A two-armed robot needs a body between its waist and its shoulders. Datum: the waist axis at shoulder height, X to the side.

- Shoulders: axis 100 mm ahead. On each side, at X ±88, a flange with a 184 mm spigot is held by twelve M6 screws on a 222 mm circle. A drive reaches inward to X ±46.
- Waist: a bearing 240 mm across, top face 235 mm below the datum. Only its inner ring turns with the torso. That ring has a 115 mm bore and twelve M8 holes on a 139 mm circle. A hub stands 6 mm out of it as a pilot. The drive there turns the torso with up to 1,070 N m. At the waist's zero a 6 mm pin passes through the body's back into the base, 276 mm below the datum.
- Three cable bundles come up the middle and need clamps. Fitters must reach them from front and back. Covers close the body there, with nine M4 screws at the back and eight at the chest.
- Each shoulder bears 1,070 N m of drive torque and about 720 N m of bending at rest, double when braking.
- Two M16 eye bolts lift the robot, 385 kg. The top also has four M8 threads, at X ±40, 58 mm before and behind the eyes.
- 150 needed yearly.

This is a hollow body with a cross drum on an upright one, loaded in bending and twist. I cast it in iron round a single core, in sand. Iron gives stiffness, and the closed round shapes need no ribs.

The shoulder drum is 244 mm across, with 20 mm cheeks bored to 184 mm, so the drives pass in. The lower body has a radius of 142 mm and 15 mm walls; its roof thins to 7 mm, in a small patch beside each end of the drum, and the sill of the chest opening to 11.5 mm, over the edge of the bearing's bore. Its 16 mm floor bears on the bearing's inner ring only. Outside a 166 mm circle it is relieved by 1.5 mm, to stay off the ring that stands still.

Eight of the twelve screw places go through the floor. The other four lie under the side walls, where no straight driver fits. Eight M8 screws still grip with 8 × 27 kN × 0.15 × 0.0695 m = 2.25 kN m, twice the drive's peak.

Large sloping openings at back and chest admit hands. A cast bar across the inside carries the cable clamps, and the top pad has 30 mm deep threads for the eyes.

The part in CadQuery (millimetres):

```python
"""Torso."""

from math import acos, atan2, cos, degrees, radians, sin, sqrt, tan
import cadquery as cq

SHOULDER_HEIGHT = 550
SHOULDER_AHEAD = 100
DRAFT = 1.5
PITCH = {4: 0.7, 5: 0.8, 6: 1, 8: 1.25, 16: 2}
CLEAR = {8: 9}
LEAD_IN = 0.5
DRIVE = dict(flange=12, length=49)
END_BULGE = 2.5
RIM_SCREW = 4
RIM_INSET = 7
RIM_THREAD = 9
CLAMP = dict(screw=5, stud=6)  # rubber-lined clamps DIN 3016, screwed to the cast bar
TORSO_R, TORSO_BOTTOM, TORSO_DECK, TORSO_WALL = 142, -288, -112, 15
DRUM_R, DRUM_HALF, DRUM_CHEEK, DRUM_SEAM = 122, 88, 20, 72  # the drum steps down by 1 at a seam near each end
PAD_TOP, BROW_HALF, BROW_EDGE, BROW_BLEND, THROAT_HALF = 141, 55, 6, 10, 76
LEDGE_TOP, LEDGE_HALF, LEDGE_DEEP = 129, 84, 34  # the lower ledges beside the top pad
PAD_THREADS = [(x, y) for x in (-40, 40) for y in (-58, 58)]
EYE_X = 38
EYE_THREAD = 16
BACK_LEAN = 20
BACK_AT = (0, 105, 0)
BACK_PLAN = (122, 104, 150, 24)
BACK_SCREWS = 9
CHEST_LEAN, CHEST_AT = 20, (0, -180, -187)
CHEST_OUTLINE = [(-112, -66), (0, -69), (112, -66), (125, -52), (125, 46), (92, 66), (0, 69), (-92, 66), (-125, 46), (-125, -52)]
CHEST_SCREWS = [(side * x, y) for side in (1, -1) for x, y in ((40, -60), (115, -50), (116, 41), (50, 59))]
RING_FLANGE, RING_SPIGOT, RING_BOLTS = (236, 9), (184, 6), (222, 6, 12, 20)
WAIST_SEAT = 210
SLEW = dict(bore=115, outside=240, wide=28, inner_bolts=(139, 8, 12, 60))
HUB_FLANGE = (166, 16)
TORSO_FLOOR = 16
SLEW_RELIEF = 1.5
SLEW_SEAT = WAIST_SEAT + DRIVE["flange"] + DRIVE["length"] + HUB_FLANGE[1]
ZERO_PIN = (6, 274)  # diameter, and height over the floor (the origin stands at 550), of the hole through the torso's skirt into the base, for a pin at the waist's zero


def polar(radius, angle):
    return radius * cos(radians(angle)), radius * sin(radians(angle))


def circle_of(diameter, count):
    """Places on a bolt circle; it straddles the X axis."""
    return [polar(diameter / 2, 180 / count + 360 * k / count) for k in range(count)]


def outline(work, points):
    """Draw a closed outline with corners (u, v) or (u, v, radius) on a workplane."""
    places = [cq.Vector(*p[:2]) for p in points]
    for k, point in enumerate(points):
        corner = start = places[k]
        rounded = len(point) == 3
        if rounded:
            radius = point[2]
            back = (places[k - 1] - corner).normalized()
            ahead = (places[(k + 1) % len(places)] - corner).normalized()
            half = back.getAngle(ahead) / 2
            start = corner + back * (radius / tan(half))
            middle = corner + (back + ahead).normalized() * (radius / sin(half) - radius)
            end = corner + ahead * (radius / tan(half))
        work = work.lineTo(start.x, start.y) if k else work.moveTo(start.x, start.y)
        if rounded:
            work = work.threePointArc((middle.x, middle.y), (end.x, end.y))
    return work.close()


def turned(profile, plane="XZ"):
    """A turned piece from its half section (radius, height)."""
    return outline(cq.Workplane(plane), profile).revolve(360, (0, 0), (0, 1))


def prism(points, start, end, plane="XY"):
    return outline(cq.Workplane(plane).workplane(offset=start), points).extrude(end - start)


def tap_drill(thread, depth):
    """The drill's diameter and full depth for a blind thread."""
    return round((thread - PITCH[thread]) * 20) / 20, depth + 2 * PITCH[thread]


def tapped(plane, thread, places, depth):
    """The cutters for a pattern of blind threads."""
    drill, deep = tap_drill(thread, depth)
    cutter = turned([(0, 0.2), (thread / 2, 0.2), (thread / 2, -depth), (drill / 2, -depth), (drill / 2, -deep), (0, -deep - drill / 2 * tan(radians(20)))]).val()
    return cq.Workplane(plane).pushPoints(places).eachpoint(lambda at: cutter.moved(at), True)


def port(plane, steps):
    """The cutter for a stepped bore, (diameter, depth) each, with lead-ins."""
    profile, top = [(0, 0.2), (steps[0][0] / 2 + LEAD_IN, 0.2)], 0
    for diameter, depth in steps:
        profile += [(diameter / 2 + LEAD_IN, -top), (diameter / 2, -top - LEAD_IN), (diameter / 2, -depth - 0.2 * (depth == steps[-1][1]))]
        top = depth
    cutter = turned([*profile, (0, profile[-1][1])]).val()
    return cq.Workplane(obj=cutter.moved(cq.Location(plane)))


def keyhole(work, radius, half, length, corner, inset=0):
    """Draw the outline of a cover: a disc, a neck along X, and a slightly bulged end."""
    radius, half, length, corner = radius - inset, half - inset, length - inset, max(corner - inset, 4)
    end_radius = max((half - corner) ** 2 / (2 * END_BULGE), 4 * half)
    hub = cq.Vector(length - end_radius, 0)
    centre = hub + cq.Vector(sqrt((end_radius - corner) ** 2 - (half - corner) ** 2), half - corner)
    bulge = (centre - hub).normalized()
    normal = cq.Vector(*polar(1, degrees(atan2(centre.y, centre.x) + acos((radius - corner) / centre.Length))))
    points = [centre + bulge * corner, centre + (bulge + normal).normalized() * corner, centre + normal * corner, normal * radius]
    last, crown, side, neck = [(p.x, p.y) for p in points]
    flip = lambda p: (p[0], -p[1])
    return (
        work.moveTo(*flip(last))
        .threePointArc((length, 0), last)
        .threePointArc(crown, side)
        .lineTo(*neck)
        .threePointArc((-radius, 0), flip(neck))
        .lineTo(*flip(side))
        .threePointArc(flip(crown), flip(last))
        .close()
    )


def rim_screws(plan, count):
    """(x, y) of a cover's screws: one at the disc's tip, the others evenly along both sides to the corners."""
    rim = keyhole(cq.Workplane("XY"), *plan, RIM_INSET).val()
    corner = plan[2] - max(plan[3], RIM_INSET + 4) - END_BULGE
    side = sorted((p for p in rim.positions([k / 1200 for k in range(1200)]) if p.y > 0 and p.x < corner), key=lambda p: p.x)
    out = [(RIM_INSET - plan[0], 0)]
    for k in range(1, count // 2 + 1):
        place = side[(len(side) - 2) * k // (count // 2)]
        out += [(round(place.x, 1), way * round(place.y, 1)) for way in (1, -1)]
    return out


def blended(first, second, radius):
    """Two bodies cast as one, with a fillet where they meet."""
    shells = [body.val().Shells()[0] for body in (first, second)]

    def shared(edge):
        middle = cq.Vertex.makeVertex(*edge.positionAt(0.5).toTuple())
        return all(shell.distance(middle) < 0.01 for shell in shells)

    return first.union(second).edges().filter(shared).fillet(radius)


BACK = cq.Plane(BACK_AT, (0, sin(radians(BACK_LEAN)), -cos(radians(BACK_LEAN))), (0, cos(radians(BACK_LEAN)), sin(radians(BACK_LEAN))))
CHEST = cq.Plane(CHEST_AT, (1, 0, 0), (0, -cos(radians(CHEST_LEAN)), -sin(radians(CHEST_LEAN))))
TOP = cq.Plane((0, -SHOULDER_AHEAD, PAD_TOP), (1, 0, 0), (0, 0, 1))
SHOULDER = cq.Plane((0, -SHOULDER_AHEAD, 0), (0, 0, 1), (0, 1, 0))  # pieces turned about the shoulder's axis
TORSO_BAR, TORSO_BAR_SIZE = cq.Plane((0, -22, -100), (0, 0, 1), (0, 1, 0)), (16, 14)  # the cast bar that carries the harnesses' clamps, its height and thickness
CLAMP_ROW = dict(right=-41, waist=7, left=41)  # on the cast bar: x of each clamp's screw
TORSO_SCREWS = [p for p in circle_of(SLEW["inner_bolts"][0], SLEW["inner_bolts"][2]) if abs(p[0]) < THROAT_HALF - TORSO_WALL]


def across(profile, half, edge=3):
    """A side profile (y, z) drawn out to both sides of the middle plane, with draft."""
    block = outline(cq.Workplane("YZ"), [(*p, 8) for p in profile]).extrude(half, taper=DRAFT)
    return block.union(block.mirror("YZ")).faces("<X or >X").edges().fillet(edge)


def chest_outline(inset=0):
    wide, high = (max(p[k] for p in CHEST_OUTLINE) for k in (0, 1))
    return [(x * (1 - inset / wide), y * (1 - inset / high), 8) for x, y in CHEST_OUTLINE]


def back_loft(*sections):
    """The back's outline, lofted through (depth, inset)."""
    wires = [keyhole(cq.Workplane(BACK).workplane(offset=-depth), *BACK_PLAN, inset).val() for depth, inset in sections]
    return cq.Workplane(obj=cq.Solid.makeLoft(wires, True))


def torso_body():
    y, crest = -SHOULDER_AHEAD, PAD_TOP + 4.5
    end = [(DRUM_R - 0.6, DRUM_SEAM), (DRUM_R - 1.6, DRUM_SEAM + 1), (DRUM_R - 2, DRUM_HALF), (0, DRUM_HALF)]
    drum = turned([*[(r, -x) for r, x in reversed(end)], (DRUM_R + 1.2, 0, 200), *end], SHOULDER).rotate((0, y, 0), (1, y, 0), 180)
    brow = across([(y - 118, 28), (y - 82, crest), (y + 82, crest), (y + 118, 28)], BROW_HALF, BROW_EDGE)
    return (
        turned([(0, TORSO_BOTTOM), (TORSO_R - 6, TORSO_BOTTOM), (TORSO_R, TORSO_BOTTOM + 6), (TORSO_R, TORSO_DECK, 14), (0, TORSO_DECK + 6)])
        .cut(turned([(0, -150), (DRUM_R + 1.5, -150), (DRUM_R - 5.5, 0), (DRUM_R + 1.5, 150), (0, 150)], SHOULDER))
        .union(blended(drum, brow, BROW_BLEND))
        .union(across([(y - LEDGE_DEEP, 80), (y - LEDGE_DEEP, LEDGE_TOP), (y + LEDGE_DEEP, LEDGE_TOP), (y + LEDGE_DEEP, 80)], LEDGE_HALF))
        .union(across([(y - 88, -70), (y - 99, -133), (98, -133), (22, 0)], THROAT_HALF))
        .union(back_loft((0, 0), (24, 0), (130, 84)))
        .union(prism(chest_outline(), -150, 0, CHEST).intersect(across([(-260, -300), (0, -300), (0, -121), (-260, -121)], 140)))
    )


def torso_room(floor):
    """The cored hollow of the torso"""
    inside = TORSO_R - TORSO_WALL
    half, radius = DRUM_HALF - DRUM_CHEEK, DRUM_R - TORSO_WALL
    return (
        turned([(0, -half), (radius, -half, 8), (radius, half, 8), (0, half)], SHOULDER)
        .cut(cq.Workplane(TOP).pushPoints([(-EYE_X, 0), (EYE_X, 0)]).circle(18).extrude(-42))
        .union(turned([(0, floor), (inside, floor, 8), (inside, TORSO_DECK - TORSO_WALL, 8), (0, TORSO_DECK - TORSO_WALL + 6)]))
        .union(back_loft((-6, 14), (22, 14), (118, 90)))
        .union(prism(chest_outline(17), -130, 6, CHEST).intersect(prism([(-150, -260), (150, -260), (150, 0), (-150, 0)], -300, -134)))
        .union(prism([(-130, -146, 12), (108, -146, 12), (108, -40, 12), (-130, -40, 12)], -62, 62, "YZ"))
        .cut(cq.Workplane(TORSO_BAR).rect(TORSO_BAR_SIZE[0], 2 * inside).extrude(-TORSO_BAR_SIZE[1]))
    )


seat = SLEW_SEAT + SLEW["wide"] - SHOULDER_HEIGHT
torso = (
    torso_body()
    .cut(cq.Workplane(TOP).rect(200, 200).extrude(10))
    .cut(torso_room(seat + TORSO_FLOOR))
)

# the waist's port, with the slewing ring's screws
waist = cq.Plane((0, 0, TORSO_BOTTOM), (1, 0, 0), (0, 0, -1))
torso = (
    torso.cut(port(waist, [(SLEW["outside"] + 4, seat - TORSO_BOTTOM), (SLEW["bore"], seat - TORSO_BOTTOM + TORSO_FLOOR)]))
    .cut(cq.Workplane("XY", origin=(0, 0, seat - 0.2)).pushPoints(TORSO_SCREWS).circle(CLEAR[SLEW["inner_bolts"][1]] / 2).extrude(TORSO_FLOOR + 0.4))
)

# the shoulders' ports
circle, thread, count, length = RING_BOLTS
for way in (1, -1):
    shoulder = cq.Plane((way * DRUM_HALF, -SHOULDER_AHEAD, 0), (0, 0, 1), (way, 0, 0))
    torso = torso.cut(port(shoulder, [(RING_SPIGOT[0], DRUM_CHEEK)]))
    torso = torso.cut(tapped(shoulder, thread, circle_of(circle, count), length - RING_FLANGE[1] + 2))

relief = cq.Workplane("XY", origin=(0, 0, seat - 1)).circle(SLEW["outside"] / 2 + 2).circle(HUB_FLANGE[0] / 2).extrude(1 + SLEW_RELIEF)
zero_pin = cq.Workplane("XZ", origin=(0, TORSO_R + 1, ZERO_PIN[1] - SHOULDER_HEIGHT)).circle(ZERO_PIN[0] / 2).extrude(TORSO_R + 1 - SLEW["outside"] / 2)
torso = (
    torso.cut(relief)
    .cut(zero_pin)
    .cut(tapped(TOP, EYE_THREAD, [(-EYE_X, 0), (EYE_X, 0)], 30))
    .cut(tapped(TOP, 8, PAD_THREADS, 14))
    .cut(tapped(BACK, RIM_SCREW, rim_screws(BACK_PLAN, BACK_SCREWS), RIM_THREAD))
    .cut(tapped(CHEST, RIM_SCREW, CHEST_SCREWS, RIM_THREAD))
    .cut(tapped(TORSO_BAR, CLAMP["screw"], [(0, x) for x in CLAMP_ROW.values()], CLAMP["stud"] + 2))
)

result = torso
```
